When a boiler is sold without its optional timer, this part blanks the timer's opening behind a small door and keeps room air out of the sealed case. The opening is 130 x 70 mm with 4 mm corners, in a 2 mm plastic wall; the closed door is 7.5 mm in front of that wall, and a control box is 4 mm behind it. It carries no load, is seen whenever the door is open, and is needed 100,000 times a year.

A light, visible blank in this quantity is a plain ABS moulding from a two-plate mould, with no slides.

The face is 136 x 76 mm and 2 mm thick. It overlaps the opening by 3 mm all round, which hides the cut edge and gives a land for a bead of sealant. Sealant holds the part and makes it airtight at once, where clips would still need a gasket.

A skirt 3 mm deep, 129.5 x 69.5 mm outside at its root, drops into the opening with 0.25 mm of play at each side and centres the face while the bead sets. It reaches 1 mm past the wall, which leaves 3 mm to the control box. The skirt is 1.25 mm thick at its root, thinner than the face, to limit sink marks on the front.

Without draft, both the skirt and the face's edge can drag and scuff as they leave the mould. So each has 1 degree, narrowing away from the back of the face; on both sides of the skirt this thins its free end from 1.25 to 1.15 mm.

CAD program (CadQuery, mm):

```python
"""Timer insert."""

import cadquery as cq

WALL = 2  # thickness of the face
TIMER_BAY = (130, 70)
DRAFT = 1  # degrees, narrowing away from the back of the face


def rounded(width, height, radius):
    return cq.Sketch().rect(width, height).vertices().fillet(radius)


insert = (
    cq.Workplane("XY")
    .placeSketch(rounded(TIMER_BAY[0] + 6, TIMER_BAY[1] + 6, 7))
    .extrude(WALL, taper=DRAFT)
)
rim = (
    cq.Workplane("XY")
    .placeSketch(rounded(TIMER_BAY[0] - 0.5, TIMER_BAY[1] - 0.5, 4))
    .extrude(-3, taper=DRAFT)
)
hollow = (
    cq.Workplane("XY")
    .placeSketch(rounded(TIMER_BAY[0] - 3, TIMER_BAY[1] - 3, 2.8))
    .extrude(-3, taper=-DRAFT)  # widens toward the skirt's free end
)

result = insert.union(rim.cut(hollow))
```
